The flooded bell of a robotic jellyfish needs a clear bottom that holds its soft lip in shape. Heights are from the bell's rim, radii from its axis.

- Lip: a rubber groove 90 mm across inside, lower face at 1 mm; its height can follow your edge. The mouth has a radius of 41.5 mm.
- Pod: flat underside at 7 mm out to R18, rising beyond. A hub 18 mm across presses your part up against it.
- Through the middle: a 6 mm bush on the axis and 2 mm pins at (-12.5, 2) and (-12.5, 7).
- Below: a ring from R22 to R27, top at 5.5 mm, which rises by up to 0.4 mm as it rolls. Keep water above it.
- Six screws at R29.5, every 60 degrees from +x, are driven from below. A 3.5 mm plug must also pass.

Water must enter and air must leave upward: one trapped 4 mm bubble spoils the trim. The robot goes into the water edge first and is then stood upright, and a syringe at the top of the bell flushes out bubbles that cling. Loads are slight. Ten a year, in fresh water.

This is a shallow clear pan with slight loads, so I vacuum form it from 0.5 mm PETG over one raised tool, then drill and trim it on a router. Ten a year would not repay anything dearer.

The roof's top lies at 7 mm, against the pod, and its underside at 6.5 mm. That leaves 1 mm of water over the ring when it is level and at least 0.6 mm when it has rolled. The side wall leans 1 mm over 5.5 mm, about 10 degrees, so the pan lifts off its tool. It ends in a flat flange 90 mm across that fills the lip's groove. The inside radius at the roof is 2 mm.

A closed roof would trap air. Six windows from R18 to R39 open it beyond the pod's flat floor, between spokes 6 mm wide. They are centred on the screws, so the driver and the plug pass too. Their corners have 3 mm radii. The middle stays whole for clamping, with holes of 6.2 and 2.2 mm. Its underside is level for up to 9 mm round the hub, and so are the spokes, so a 4 mm bubble can cling there. The windows alone don't clear it: the robot must go in edge first and be flushed with the syringe.

CAD program (FreeCAD, mm):

```python
"""Underside."""

import math
import FreeCAD as App
import Part
from FreeCAD import Vector

PAN_D, PAN_ROOF_Z, PAN_T = 90, 6.5, 0.5
PAN_MOUTH_R, PAN_ROOF_R = 41, 40
PAN_KNEE, PAN_HEEL = 2, 0.5  # inside radii at the roof and at the flange
WINDOW_FROM, WINDOW_TO, WINDOW_CORNER, SPOKE_W = 18, 39, 3, 6
BELL_WALL = 1  # thickness of the bell's lip under the flange
PIN_PITCH = 5
PIN_X = -12.5
PIN_Y = 2
PIN_HOLE = 2.2
PINS_AT = [(PIN_X, PIN_Y), (PIN_X, PIN_Y + PIN_PITCH)]
POD_Z = PAN_ROOF_Z + PAN_T
CAP_SCREWS = 6
BUSH_HOLE = 6.2

AXIS = Vector(0, 0, 1)
CUT_H = POD_Z + 1  # the cutters stand proud of the roof


def pan_section(lift, reach, below):
    """Half the section under the underside's face, lifted by lift, out to reach and down to below."""
    slope = math.atan2(PAN_ROOF_Z - BELL_WALL, PAN_MOUTH_R - PAN_ROOF_R)
    half = math.tan(slope / 2)
    out = lift * half
    roof, flange = PAN_ROOF_Z + lift, BELL_WALL + lift
    knee_r, heel_r = PAN_KNEE + lift, PAN_HEEL + PAN_T - lift
    knee = Vector(PAN_ROOF_R + out - knee_r * half, 0, roof - knee_r)
    heel = Vector(PAN_MOUTH_R + out + heel_r * half, 0, flange + heel_r)
    turns = [Vector(math.sin(a), 0, math.cos(a)) for a in (0, slope / 2, slope)]
    knee_arc = [knee + turn * knee_r for turn in turns]
    heel_arc = [heel - turn * heel_r for turn in turns]
    outline = Part.makePolygon([
        knee_arc[0],
        Vector(0, 0, roof),
        Vector(0, 0, -below),
        Vector(reach, 0, -below),
        Vector(reach, 0, flange),
        heel_arc[0],
    ])
    edges = outline.Edges + [
        Part.Arc(*heel_arc).toShape(),
        Part.LineSegment(heel_arc[2], knee_arc[2]).toShape(),
        Part.Arc(*reversed(knee_arc)).toShape(),
    ]
    return Part.Face(Part.Wire(edges))


def passages(bore=BUSH_HOLE, pin_hole=PIN_HOLE):
    """The holes for bush and charging pins, which pass through every layer under the pod."""
    holes = [Part.makeCylinder(bore / 2, CUT_H)]
    for x, y in PINS_AT:
        holes.append(Part.makeCylinder(pin_hole / 2, CUT_H, Vector(x, y, 0)))
    return holes


def window():
    """The opening between two spokes, on the pan's +x side."""
    pitch = 360 / CAP_SCREWS
    opening = Part.makeCylinder(WINDOW_TO, CUT_H, Vector(0, 0, 0), AXIS, pitch)
    opening = opening.cut(Part.makeCylinder(WINDOW_FROM, CUT_H))
    spoke = Part.makeBox(PAN_D, SPOKE_W, CUT_H, Vector(0, -SPOKE_W / 2, 0))
    opening = opening.cut(spoke).cut(spoke.rotated(Vector(0, 0, 0), AXIS, pitch))
    corners = [e for e in opening.Edges if e.BoundBox.ZLength > CUT_H / 2]
    rounded = opening.makeFillet(WINDOW_CORNER, corners)
    return rounded.rotated(Vector(0, 0, 0), AXIS, -pitch / 2)


pan = pan_section(PAN_T, PAN_D / 2, PAN_T).revolve(Vector(0, 0, 0), AXIS, 360)
pan = pan.cut(pan_section(0, PAN_D, PAN_ROOF_Z).revolve(Vector(0, 0, 0), AXIS, 360))

opening = window()
windows = [opening.rotated(Vector(0, 0, 0), AXIS, i * 360 / CAP_SCREWS) for i in range(CAP_SCREWS)]
pan = pan.cut(passages() + windows)

result = pan
Part.show(result)
```
